Oil mist merges into droplets inside a glass-fibre filter tube and comes out through its outer face with the air. Something has to catch those droplets there and lead them down, so that clean air leaves and oil drips into the bowl.

The tube is 31 mm outside and stands upright. Two end caps, about Ø35.5, leave 56.1 mm of it bare. The bowl around it is at least Ø48, and air rises through the space between. Flow is 900 L/min of free air at 0.5 MPa, outward all round. The part must add little pressure drop, stay in place without adhesive, and stand oil at −5 to 60 °C. It is thrown away with the filter. We need 60,000 a year.

Open-cell foam suits this: oil clings to its cells and sinks through them while air passes. At 0.5 MPa, 900 L/min shrinks to about 150 L/min. Over a face 35 mm across and 56 mm long that is only 0.4 m/s, slow enough for drops to run down instead of being carried off.

The sleeve is a plain tube with one section throughout, so it is cut to length from foam tube and needs no tool of its own. Its length is 56.1 mm, which fills the bare part of the filter between the caps.

The free bore is 30 mm. Stretched over the 31 mm filter tube, the foam grips by itself and leaves no gap for oil to bypass. The wall is 2.5 mm, which brings the sleeve about level with the caps and keeps the space to the bowl open.

The part in CadQuery (millimetres):

```python
"""Filter sleeve."""

import cadquery as cq

MIST_R = 17.5
MIST_Z = -90.5
CAP_LIP = 3.2
MIST_TOP = -28
SLEEVE_T = 2.5

inner = MIST_R - SLEEVE_T
outer = MIST_R
z0 = MIST_Z + CAP_LIP
z1 = MIST_TOP - CAP_LIP

result = (
    cq.Workplane("XY", origin=(0, 0, z0))
    .circle(outer)
    .circle(inner)
    .extrude(z1 - z0)
)
```
